Needed: a piece that closes the underside of a quadcopter's motor arm and stands on the table. Datum: motor axis, z up from the table, x away from the arm's pivot.

- Motor can: 6 mm across, lower rim at z 6.7. Its 5 mm brush plate lies 0.4 mm inside the rim, with two 0.5 mm leads at the middle.
- Pressing on a propeller loads that plate with up to 100 N; the can's crimps must not take it.
- The leads turn toward the pivot, climb beside the can and enter a channel 1.6 mm wide and 1.7 mm deep in the arm's underside, at z 15.4. The arm is 5 mm wide.
- The arm's pod is 7.8 mm across. On its +x side is a rib 2 mm wide, out to radius 4.45, ending at z 18.65.
- A fixed boss of radius 4.8 surrounds the pivot at x −14.6, top at z 15.3.
- Fitted by hand, without tools or glue.
- 400,000 a year; mould without slides.

The 100 N decides the inside. Two ribs, 1 mm thick, rise from the foot to 0.1 mm under the brush plate, with a 2 mm gap between them for the leads. Their tops offer about 2.6 mm², so they see 39 MPa, which acetal carries.

A tapered cup with walls of 0.8 to 1.1 mm grips the last 3 mm of the can in a 5.94 mm bore and narrows to the foot. A duct on the pivot's side takes the leads up, and a hollow wedge closes the space under the beam.

For fitting by hand, two legs climb the pod and carry a bar that snaps over the rib with about 0.4 mm of hold. The opening under the bar lets the mould form the catch without a slide. At the other end a toe, 1.4 mm wide, enters the channel. It keeps the cover in line and the leads in place, and reaches over the fixed boss, which holds that end up.

CAD program (build123d, mm):

```python
"""Arm cover. Here x starts from the arm's pivot, so the motor axis stands at x = ARM_L; z is up from the table."""

import math
from build123d import *

ARM_L = 14.6  # pivot to rotor
INSIDE_R = 0.3
DRAFT = 1
RIB_DRAFT = 0.6
ARM_W, ARM_WALL = 5, 0.8
CHANNEL_W = 1.6
RING_Z = 15.4
POD_R, POD_TOP = 3.9, 22.5
CATCH_R, CATCH_W, CATCH_Z = 4.45, 2, 18.65  # rib on the pod, over which the cover's clip snaps
CATCH_PLAY = 0.2  # between the catch and the clip's bar
CLIP_R, CLIP_ARC, CLIP_FOOT_Z, CLIP_TOP, CLIP_LEAN = 4.8, 58, 12.4, 19.8, 2.5
TOE_TIP, TOE_HEEL, TOE_T = 3.9, 7.2, 0.8  # the cover's toe in the channel
COVER_X, COVER_ROOT_Z, COVER_POD_Z = 5.1, 14.3, 11.5
DUCT_W, DUCT_OUT, DUCT_Z = 3.4, 5.1, 3.6
FOOT_R, FOOT_CONE_Z, CUP_GRIP = 2.4, 6, 3
BACKING_T, BACKING_GAP = 1, 2  # two ribs in the foot under the motor's brush plate, and the leads' way between them
MOTOR_D = 6
MOTOR_L = 15
MOTOR_Z = POD_TOP - ARM_WALL  # front face
BRUSH_PLATE_R, BRUSH_PLATE_IN = 2.5, 0.4  # it lies inside the can's rim
CAN_END_PLAY = 0.1  # between the pod's lip and the cover's shoulder and ribs
CAN_PRESS = 0.06


def sector(inner, outer, start, end, z):
    with BuildSketch(Plane.XY.offset(z)) as shape:
        with BuildLine():
            a, b = (CenterArc((0, 0), r, start, end - start) for r in (inner, outer))
            Line(a @ 0, b @ 0)
            Line(a @ 1, b @ 1)
        make_face()
    return shape.sketch


def turned(*profile):
    """A body of revolution about z from (radius, z) points; a third number rounds that corner."""
    with BuildPart() as body:
        with BuildSketch(Plane.XZ) as section:
            Polygon(*[p[:2] for p in profile], align=None)
            for r, z, rounding in (p for p in profile if len(p) == 3):
                fillet(section.vertices().sort_by_distance((r, z))[0], rounding)
        revolve(axis=Axis.Z)
    return body.part


def facet(a, b, c):
    normal = (Vector(b) - Vector(a)).cross(Vector(c) - Vector(a))
    return Plane(a, z_dir=normal if normal.Z > 0 else -normal)


def cover_web(width, root_x, root_z, pod_z):
    """The wedge under the arm's beam."""
    with BuildPart() as web:
        with BuildSketch(Plane.XY.offset(RING_Z)):
            with Locations((root_x, 0)):
                Rectangle(ARM_L - root_x, width, align=(Align.MIN, Align.CENTER))
        extrude(amount=-6, taper=DRAFT)
        split(bisect_by=facet((COVER_X, 0, root_z), (COVER_X, 1, root_z), (ARM_L - POD_R, 0, pod_z)), keep=Keep.TOP)
    return web.part


def cover_duct(inset):
    """The rib that the leads climb in, beside the can."""
    with BuildPart() as duct:
        with BuildSketch(Plane.XY.offset(RING_Z)):
            with Locations((ARM_L, 0)):
                Rectangle(DUCT_OUT - inset, DUCT_W - 2 * inset, align=(Align.MAX, Align.CENTER))
        extrude(amount=1 - RING_Z, taper=0.6)
        low = facet((ARM_L - DUCT_OUT, 0, DUCT_Z + 1.6), (ARM_L - DUCT_OUT, 1, DUCT_Z + 1.6), (ARM_L - FOOT_R, 0, DUCT_Z - 1.4))
        split(bisect_by=low.offset(inset), keep=Keep.TOP)
    return duct.part


def clip_inside():
    """What lies inside the cover's clip, about the motor's axis: it leans away from the pod, and opens at the top to ride onto the catch."""
    lead_z, lean = CLIP_TOP - 0.7, math.tan(math.radians(CLIP_LEAN))
    return turned((0, RING_Z), (POD_R, RING_Z), (POD_R + lean * (lead_z - RING_Z), lead_z), (CATCH_R + 0.05, CLIP_TOP), (0, CLIP_TOP))


def cover_clip():
    """Two legs up the outside of the pod, and a bar across them."""
    plan = sector(MOTOR_D / 2 + 0.3, CLIP_R, -CLIP_ARC / 2, CLIP_ARC / 2, 0)
    heel = turned((0, CLIP_FOOT_Z), (POD_R - 0.2, CLIP_FOOT_Z), (CLIP_R + 0.3, CLIP_FOOT_Z + 2.5), (CLIP_R + 0.3, CLIP_TOP), (0, CLIP_TOP))
    inside = clip_inside()
    with BuildPart() as clip:
        with BuildSketch(Plane.XY.offset(CLIP_TOP)) as top:
            add(plan)
            fillet(top.vertices().sort_by(Axis.X)[-2:], INSIDE_R)
        extrude(amount=CLIP_TOP - CLIP_FOOT_Z, dir=(0, 0, -1), taper=RIB_DRAFT)
        add(heel, mode=Mode.INTERSECT)
        add(inside, mode=Mode.SUBTRACT)
        with BuildSketch(Plane.YZ):
            with Locations((0, CATCH_Z + CATCH_PLAY)):
                Trapezoid(CATCH_W + 0.15, CATCH_Z - CLIP_FOOT_Z + 1, 90 + RIB_DRAFT, align=(Align.CENTER, Align.MIN), rotation=180)
        extrude(amount=CLIP_R + 1, mode=Mode.SUBTRACT)
    return clip.part


def cover_backing(can_z):
    """Two ribs across the foot. They back the motor's brush plate when a propeller is pressed on."""
    top, tip_r, wall_r = can_z + BRUSH_PLATE_IN, BRUSH_PLATE_R - 0.2, POD_R - ARM_WALL
    bounds = turned((0, ARM_WALL / 2), (FOOT_R - ARM_WALL / 2, ARM_WALL / 2), (wall_r, can_z - 1.2), (wall_r, can_z), (tip_r + 0.05, can_z), (tip_r, top), (0, top))
    with BuildPart() as ribs:
        with BuildSketch(Plane.XY.offset(top)):
            Rectangle(BACKING_T, 2 * POD_R)
            Rectangle(BACKING_T, BACKING_GAP, mode=Mode.SUBTRACT)
        extrude(amount=-top, taper=-RIB_DRAFT)
        add(bounds, mode=Mode.INTERSECT)
    return ribs.part


r, can_z = (MOTOR_D - CAN_PRESS) / 2, MOTOR_Z - MOTOR_L - CAN_END_PLAY
cup = turned((0, 0), (FOOT_R - 0.6, 0), (FOOT_R, 0.6), (POD_R - 0.09, FOOT_CONE_Z), (POD_R, RING_Z), (0, RING_Z))
room = turned((0, ARM_WALL), (FOOT_R - ARM_WALL, ARM_WALL, INSIDE_R), (r - 0.3, can_z - 1.2), (r - 0.3, can_z), (r, can_z), (r, can_z + CUP_GRIP), (r + 0.06, can_z + CUP_GRIP + 0.3), (r + 0.115, RING_Z), (0, RING_Z))
toe = [(TOE_TIP, RING_Z), (COVER_X + 0.3, RING_Z), (COVER_X + 0.3, COVER_ROOT_Z + 0.3), (TOE_HEEL, COVER_ROOT_Z - 0.6), (TOE_HEEL - 0.05, RING_Z + TOE_T), (TOE_TIP + 0.05, RING_Z + TOE_T)]
web, duct, duct_room, clip = cover_web(ARM_W, COVER_X, COVER_ROOT_Z, COVER_POD_Z), cover_duct(0), cover_duct(ARM_WALL), cover_clip()
web_room, backing = cover_web(ARM_W - 2 * ARM_WALL, COVER_X + 0.6, COVER_ROOT_Z + 0.9, COVER_POD_Z + 0.9), cover_backing(can_z)
with BuildPart() as cover:
    add(web)
    add(duct)
    add(web_room, mode=Mode.SUBTRACT)
    with Locations((ARM_L, 0)):
        add([cup, clip])
        add(room, mode=Mode.SUBTRACT)
    add(duct_room, mode=Mode.SUBTRACT)
    with Locations((ARM_L, 0)):
        add(backing)
    # the toe keeps the cover in line and the leads in the channel; it reaches over the lower boss, which holds this end up
    with BuildSketch(Plane.XZ):
        Polygon(*toe, align=None)
    extrude(amount=CHANNEL_W / 2 - 0.1, both=True)

result = cover.part
```
